- Closes the battery opening in a firefighting robot's 6 mm deck, and carries lamps and a siren.
- Datum: middle of the opening's rear edge, x to the right, y forward, in mm.
- The opening is 472 wide and 271 long, with rear corners of radius 8. A fixed 10 mm steel guard closes its front and stands 12 above the deck.
- Below it lies a steel rim with foam, pressed from 3 to 2 mm on spacer rings. Its M6 threads are at (±226, 111), (±135, 257), (±45, 257), (±150, 13) and (±50, 13).
- M8 screws from below hold two spot lamps at (±200, 219), two work lights at (±204, 26) and a siren at (−100, 183). Each weighs up to 0.6 kg.
- Hose spray from above; IP65.
- It comes off whenever the battery is changed.
- 40 a year.

The hatch should lie flush, so it takes the deck's own thickness: 6 mm of 5052-H32. That is also stiff enough to keep the foam pressed between screws up to about 170 mm apart, and to carry the lamps without ribs. It weighs about 2 kg, or up to 5 kg with the lamps and the siren, which one person lifts easily.

All its features are flat, so the laser cuts everything in one pass. Then the edges are broken and the plate is powder coated. I make it 471 × 270 mm, which leaves a seam of 0.5 mm all round, and repeat the opening's 8 mm corner radius.

Ten 6.6 mm holes take the M6 screws and five 9 mm holes the lamps and the siren. Every one of them opens into the dry side or the foam, so each screw gets a bonded seal under its head.

The part in CadQuery (millimetres):

```python
"""Hatch. The brief's datum lies at x = 0, y = 209; the underside is at z = 0."""

import cadquery as cq

SIDES = (-1, 1)  # left, right
CLEAR = {3: 3.4, 4: 4.5, 5: 5.5, 6: 6.6, 8: 9, 10: 11, 12: 13.5, 16: 18}  # ISO 273 medium, except M16, which is 17.5 there


def both(*points):
    """Each point (x, ...) on the left and on the right."""
    return [(side * p[0], *p[1:]) for p in points for side in SIDES]


HULL_FRONT = 480
DECK_T = 6
HATCH_HALF, HATCH_Y, HATCH_SEAM = 236, 209, 0.5  # the way to the battery and the electronics
HATCH_SCREWS = both((226, 320), (135, 466), (45, 466), (150, 222), (50, 222))
FRONT_LAMPS = both((200, 428))
SIDE_LIGHTS = both((204, 235))
SIREN_AT = (-100, 392)

half = HATCH_HALF - HATCH_SEAM
hatch = (
    cq.Workplane("XY", origin=(0, HATCH_Y + HATCH_SEAM, 0))
    .box(2 * half, HULL_FRONT - HATCH_Y - 2 * HATCH_SEAM, DECK_T, centered=(True, False, False))
    .faces("<Y")
    .edges("|Z")
    .fillet(8)
    .faces(">Z")
    .workplane(origin=(0, 0, 0))
    .pushPoints(HATCH_SCREWS)
    .hole(CLEAR[6])
    .pushPoints(FRONT_LAMPS + SIDE_LIGHTS + [SIREN_AT])
    .hole(CLEAR[8])
)

result = hatch
```
